A drone's satellite receiver has a compass in it and must sit well above the power wiring, so a fin on the tail carries it.

Measure from the centre of the fin's foot:

- The foot stands on a 4 mm plastic shelf inside the tail. Two 2.9 mm tapping screws come up through it, 11 mm ahead and 11 mm behind. The tail's skin meets the fin up to 30 mm above the shelf; its opening will be cut to suit, at most 20 x 40 mm.
- The receiver is a disc 42 mm across and 5 mm high with a 25 mm square block on it, 10 mm high in all. It sits at least 80 mm up, level, under a bonded lid.
- A 2.5 mm cable runs down from it through the shelf.
- The body's top cover ends 28 mm ahead. It slides back 5 mm, then lifts straight up past the fin.
- Rain, sun; 120 a year.

The cover's way out gives the fin its sweep. The head's centre lies 48 mm behind the foot, and its front edge 12 mm ahead of the foot. The cover, slid back, ends 23 mm ahead and so passes the head with about 11 mm to spare. The tightest place is lower down: the blade's straight part reaches 17 mm ahead, which leaves the cover 6 mm.

The blade is an ellipse, 16 x 34 mm. It stays straight for the first 34 mm, so it drops into the tail's opening, and then leans back and lengthens into a head of 120 x 70 mm.

The head has a recess of 92 x 52 mm, 6 mm deep, whose floor holds the receiver 90 mm above the foot. The rim round it is at least 9 mm wide and gives the lid a broad bonding face.

A cable channel with a bend in it inside a slim blade is easy to print and hard to make otherwise, so the fin is sintered in PA12 and painted. Two 2.3 mm pilot holes, 11 mm deep, take the screws.

The part in build123d (millimetres):

```python
"""Fin. The centre of its foot is at (0, 302, 490); ahead is -y, and z is up."""

from build123d import *

TAPPING_PILOT = 2.3
FIN_Y = 302
FIN_Z = 490
FIN_KNEE = 524
FIN_CHORD = 34
FIN_T = 16
FIN_SCREW = 11
HEAD_Y, HEAD_Z, HEAD_L, HEAD_W, HEAD_ROOM, HEAD_DEPTH = 350, 586, 120, 70, (46, 26), 6
LOW = (Align.CENTER, Align.CENTER, Align.MIN)
SIDES = (1, -1)


def peg(at, way, diameter, length, mode=Mode.ADD):
    with Locations(Plane(at, z_dir=way)):
        Cylinder(diameter / 2, length, align=LOW, mode=mode)


def drill(at, way, diameter, depth):
    peg(at, way, diameter, depth, Mode.SUBTRACT)


def ovals(rows):
    """Level ellipses from rows of (z, y, half width, half length)."""
    return [Pos(0, y, z) * Ellipse(a, b, mode=Mode.PRIVATE) for z, y, a, b in rows]


blade = ovals([(FIN_KNEE, FIN_Y, FIN_T / 2, FIN_CHORD / 2), (HEAD_Z - 6.5, 332, FIN_T / 2, 26)])
dish = ovals([(HEAD_Z - 12, HEAD_Y - 6, 15, 36), (HEAD_Z - 7, HEAD_Y - 1, 30, 54), (HEAD_Z, HEAD_Y, HEAD_W / 2, HEAD_L / 2)])
way = ovals([(FIN_Z, FIN_Y, 4, 4), (FIN_KNEE, FIN_Y, 4, 5), (HEAD_Z - HEAD_DEPTH, 324, 4, 9)])
with BuildPart() as fin:
    extrude(blade[0], amount=FIN_Z - FIN_KNEE)
    loft(blade)
    loft(dish)
    with BuildSketch(Plane.XY.offset(HEAD_Z)):
        with Locations((0, HEAD_Y)):
            Ellipse(HEAD_ROOM[1], HEAD_ROOM[0])
    extrude(amount=-HEAD_DEPTH, mode=Mode.SUBTRACT)
    loft(way, ruled=True, mode=Mode.SUBTRACT)
    for side in SIDES:
        drill((0, FIN_Y + side * FIN_SCREW, FIN_Z), (0, 0, 1), TAPPING_PILOT, 11)

result = fin.part
```
